A van door's lower corner rolls on a painted steel floor, and this part is the running surface. It sits for good on a sealed ball bearing 22 mm across and 7 mm wide, whose outer ring has a round groove 0.5 mm deep; the seals are 16 mm across and must turn free. The axle's centre line is 13 mm above the floor. Steel prongs pass 16 mm from that line, and the plate that holds the axle is 14 mm from the bearing's middle.

It carries 300 N, from −40 to 90 °C, and must not wear through the paint. Under load the axle's free end tips up by about half a degree. 50,000 a year.

Acetal rolls quietly on paint and keeps its stiffness better in the wet than nylon. The axle's height fixes the tread at 26 mm, which leaves a 2 mm wall round the bearing.

So thin a ring would creep if it were only pushed on. I mould it round the bearing: the plastic fills the groove, and a 1 mm lip closes over each face of the ring down to 17.5 mm. That leaves the seals free and gives the mould a strip of bare ring to shut on.

The tyre is 9 mm wide. After edge radii of 1.5 mm on the plate's side and 0.5 mm outside, 7 mm of tread bears, and the contact pressure at 300 N is about 58 MPa. That is high enough for a slight flat after parking hot, which I accept. The mould's half-degree draft makes the outer end the larger one, so the tread lies flat when the axle tips.

The model, in FreeCAD:

```python
"""Load tyre."""

import math

import FreeCAD as App
import Part
from FreeCAD import Vector

BEARING_D = 22
BEARING_W = 7
INNER_RING_D = 11
BEARING_EDGE, SEAL_D, SEAL_SUNK, KEY_R, KEY_DEPTH = 0.3, 16, 0.2, 2, 0.5
TYRE_D, TYRE_W, LIP_D = 26, 9, 17.5
TYRE_EDGE_IN, TYRE_EDGE_OUT = 1.5, 0.5
RUNNING_DRAFT = 0.5


def tread(diameter, width):
    """A disc about the origin that narrows along -Z, toward the plate that holds the axle, so that the tread lies flat on the floor under load."""
    narrowing = width * math.tan(math.radians(RUNNING_DRAFT))
    return Part.makeCone(
        diameter / 2,
        diameter / 2 - narrowing,
        width,
        Vector(0, 0, width / 2),
        Vector(0, 0, -1),
    )


def make_outer_ring():  # with balls, cage and seals
    bottom = Vector(0, 0, -BEARING_W / 2)
    ring = Part.makeCylinder(BEARING_D / 2, BEARING_W, bottom)
    rims = [e for e in ring.Edges if isinstance(e.Curve, Part.Circle)]
    ring = ring.makeFillet(BEARING_EDGE, rims)
    key = Part.makeTorus(BEARING_D / 2 + KEY_R - KEY_DEPTH, KEY_R)
    ring = ring.cut(key)  # keys the tyre
    ring = ring.cut(Part.makeCylinder(INNER_RING_D / 2, BEARING_W, bottom))
    for z in (BEARING_W / 2 - SEAL_SUNK, -BEARING_W / 2):
        ring = ring.cut(Part.makeCylinder(SEAL_D / 2, SEAL_SUNK, Vector(0, 0, z)))
    return ring


tyre = tread(TYRE_D, TYRE_W)
edge_in = [e for e in tyre.Edges if e.CenterOfMass.z < -TYRE_W / 2 + 0.001]
tyre = tyre.makeFillet(TYRE_EDGE_IN, edge_in)
edge_out = [e for e in tyre.Edges if e.CenterOfMass.z > TYRE_W / 2 - 0.001]
tyre = tyre.makeFillet(TYRE_EDGE_OUT, edge_out)
tyre = tyre.cut(Part.makeCylinder(LIP_D / 2, TYRE_W, Vector(0, 0, -TYRE_W / 2)))
tyre = tyre.cut(make_outer_ring())

result = tyre
Part.show(result)
```
